- What it does: ties together the two side beams of a rail carriage. One of the three bars also carries a transformer.
- Datum: the carriage's top face and its centreline.
- Side beams: 100 mm wide and 160 mm deep, with inner faces 1,900 mm apart. The bars are welded between them, flush on top.
- Transformer bar: two bearers, 100 x 100 mm box section, are welded square to its side at ±300 mm, flush on top. They carry 550 kg, centred 560 mm from the bar's axis, with no other support.
- The same bar takes the docking push at mid-length, up to 2.6 kN along the track, on a lug welded to the bearers' side. The push meets the lug 112 mm below the bar's axis.
- Indoors, under a water-cooled furnace lid.
- 9 a year; one pattern preferred.

The bar with the transformer decides the section, because the overhanging bearers twist it as well as bend it. A closed section resists that, so I take S235 box, 100 x 100 x 5 mm, sawn to 1,900 mm.

- Twist: 5,400 N x 560 mm, and docking's 2,600 N x 112 mm the same way, shared by the two ends, is 1.66 kN m. Shear is 1.66 x 10⁶ / (2 x 95² x 5) = 18 MPa.
- Bending: 2,700 N at 650 mm from each end, over 54,200 mm³ with the rounded corners, gives 32 MPa. Docking adds 2,600 N x 1,900 mm / 4 sideways, or 23 MPa.

Its 100 mm height matches the bearers, so their ends cover its whole side, and it stays within the 160 mm side beams. The other two bars could be lighter, but at nine a year a second section would save little.

The part in build123d (millimetres):

```python
"""Carriage bar, drawn along z from one end, with y up: its top face is at y = 50, the carriage's centreline at z = 950."""

from math import cos, radians, sin
from build123d import *

GAUGE = 2000
CARRIAGE_BEAM = (100, 160, 8)
CARRIAGE_BAR = (100, 100, 5)
LOW = (Align.CENTER, Align.CENTER, Align.MIN)


def lifted(z):
    return Pos(0, 0, z)


def cross_holes(d, length, *places):
    """Holes along each place's own z, half the length each way."""
    with Locations(*places):
        Cylinder(d / 2, length, mode=Mode.SUBTRACT)


def rod(d, place, z0, z1, mode=Mode.ADD):
    with Locations(place * lifted(min(z0, z1))):
        Cylinder(d / 2, abs(z1 - z0), align=LOW, mode=mode)


def mitres(length, start, end):
    for z, angle, keep in ((0, start, Keep.TOP), (length, end, Keep.BOTTOM)):
        split(bisect_by=Plane((0, 0, z), z_dir=(-sin(radians(angle)), 0, cos(radians(angle)))), keep=keep)


section = CARRIAGE_BAR
length = GAUGE - CARRIAGE_BEAM[0]
start = 0
end = 0
hole = 0
holes = ()
access = 0

w, h, wall = section
with BuildPart() as piece:
    with BuildSketch(Plane.XY.offset(-w)):
        RectangleRounded(w, h, 2 * wall)
        RectangleRounded(w - 2 * wall, h - 2 * wall, wall, mode=Mode.SUBTRACT)
    extrude(amount=length + 2 * w)
    mitres(length, start, end)
    if holes:
        cross_holes(hole, 2 * max(w, h), *holes)
    for place in holes if access else ():
        rod(access, place, -max(w, h), 0, Mode.SUBTRACT)

result = piece.part
```
